- Covers an angle sensor on the side of a glove linkage, and keeps a tug on the sensor's lead away from its solder joints.
- Datum: the pod's flat face, y = 0, on the sensor's axis; y points outward, z up.
- Pod outline, to be met flush: 18 mm wide, from z 8.5 to −10.5; lower corners cut by 4.5 mm; corners rounded 3.5 mm; two ears, 4.6 mm high, to x ±11.2.
- Spigot on that face: 11.8 mm square, 4.5 mm tall, with the sensor board flush in its end.
- Lead: 1.2 mm thick, leaves toward −x at y 2.7, z 0. Its collar, 2 mm across, ends at x −6.
- Nothing pushes on the cap but fingers and desk edges.
- The next linkage begins 10 mm out, with the fingers parallel.
- Indoors, 1,500 a year.

The cap has to find its place on the spigot, shut the sensor in and trap one collar, without screws. It is a shallow PA12 shell, printed face down and glued on.

It stands 5.3 mm off the pod: 4.5 mm for the spigot and a 0.8 mm face. The side wall is 1.1 mm. Inside, four ribs 4.6 mm wide run from the wall to a 12.1 mm square opening. They centre the cap on the spigot with 0.15 mm of play a side; the rest is hollow.

The rib on the lead's side does a second job. A notch 1.3 mm wide, open toward the pod, slips over the 1.2 mm lead as the cap goes on. The 2 mm collar can't follow, so a pull ends at the rib. The outer edge is rounded by 0.4 mm.

The model, in CadQuery:

```python
"""Yoke cap. The origin is on the sensor's axis, 4.5 mm behind the pod's flat face, so the cap runs from y 4.5 to 9.8 here."""

import cadquery as cq

EDGE_R = 0.4
PRINTED_PLAY = 0.3
SEAM_Y = 4.5
BOARD_Y = 8.2
CAP_Y = 9.8
ENCODER_T = 0.8
ENCODER_R = 1.5
SPIGOT = 11.8
CAP_WALL = 1.1
LEAD_NOTCH = 1.3
COLLAR_D = 2
YOKE_POD_W, YOKE_POD_TOP, YOKE_POD_LOW, YOKE_POD_R, YOKE_POD_CUT, EAR, EAR_H = 18, 8.5, 10.5, 3.5, 4.5, 2.2, 4.6


def along(y):
    """A workplane at y, square to the sensor's axis; extrusions run toward the pod."""
    return cq.Workplane("XZ", origin=(0, y, 0))


def yoke_pod_outline(y):
    """The pod's outline at y, without its ears and with its corners still sharp."""
    half = YOKE_POD_W / 2
    return along(y).polyline([
        (-half, YOKE_POD_TOP),
        (-half, YOKE_POD_CUT - YOKE_POD_LOW),
        (YOKE_POD_CUT - half, -YOKE_POD_LOW),
        (half - YOKE_POD_CUT, -YOKE_POD_LOW),
        (half, YOKE_POD_CUT - YOKE_POD_LOW),
        (half, YOKE_POD_TOP),
    ]).close()


LEAD_Y = BOARD_Y - COLLAR_D / 2  # where a lead leaves its pod


def notch(width):
    """A round-bottomed notch about the lead, open toward the pod."""
    r = width / 2
    return (
        cq.Workplane("YZ", origin=(0, LEAD_Y, 0))
        .moveTo(-2 * COLLAR_D, -r)
        .lineTo(0, -r)
        .threePointArc((r, 0), (0, r))
        .lineTo(-2 * COLLAR_D, r)
        .close()
    )


depth = CAP_Y - SEAM_Y
ears = along(CAP_Y).rect(YOKE_POD_W + 2 * EAR, EAR_H).extrude(depth).edges("|Y").fillet(0.6)
cover = (
    yoke_pod_outline(CAP_Y)
    .extrude(depth)
    .edges("|Y")
    .fillet(YOKE_POD_R)
    .union(ears)
    .faces(">Y")
    .edges()
    .fillet(EDGE_R)
)

# hollow but for four ribs, which centre it on the spigot
floor_y = BOARD_Y + ENCODER_T
depth = floor_y - SEAM_Y
spigot = (
    along(floor_y)
    .rect(SPIGOT + PRINTED_PLAY, SPIGOT + PRINTED_PLAY)
    .extrude(depth)
    .edges("|Y")
    .fillet(ENCODER_R + 0.9)
)
hollow = (
    yoke_pod_outline(floor_y)
    .offset2D(-CAP_WALL)
    .extrude(depth)
    .edges("|Y")
    .fillet(YOKE_POD_R - CAP_WALL)
    .cut(along(floor_y).rect(2 * YOKE_POD_W, EAR_H).extrude(depth))
    .cut(along(floor_y).rect(EAR_H, 2 * YOKE_POD_W).extrude(depth))
    .union(spigot)
)
cover = cover.cut(hollow)

# the lead passes here, its collar doesn't
cover = cover.cut(notch(LEAD_NOTCH).extrude(-YOKE_POD_W))

result = cover
```
